- A control board stands on edge in a servo; this piece supports its lower edge and stops it rattling.
- Datum: the lined floor of the bay, directly under the middle of the board's edge.
- The board is 1 mm thick and 11.5 mm long, and its lower edge ends 1.3 mm above the floor.
- One end of its upper edge stands in a slot 1.7 mm deep and must stay there through vibration.
- The gap varies with the stack of case parts, and the push on the board must stay gentle.
- The piece must hold its place on the floor before the board arrives.
- 15,000 a year.

A gap that varies under a fragile edge calls for a soft spring, so I use self-adhesive foam. At 2 mm thick it is squeezed by 0.7 mm, about a third. That keeps the board pushed into its slot while leaving travel for the scatter of the case parts.

The pad is 4 mm wide, so the 1 mm edge lands on it with 1.5 mm to spare on each side, even if the pad is stuck slightly off. Six millimetres along the board supports the middle half of the edge, enough to steady it without a high force. The shape is a plain rectangle with R1 corners, which die-cuts cleanly from sheet and gives the adhesive no sharp corner to peel from.

CAD program (CadQuery, mm):

```python
"""Board pad. Self-adhesive foam, which the board's lower edge squeezes by a third"""

import cadquery as cq

PAD_W, PAD_L, PAD_T, PAD_R = 4, 6, 2, 1

pad = (
    cq.Workplane("XY")
    .box(PAD_W, PAD_L, PAD_T, centered=(True, True, False))
    .edges("|Z")
    .fillet(PAD_R)
)

result = pad
```
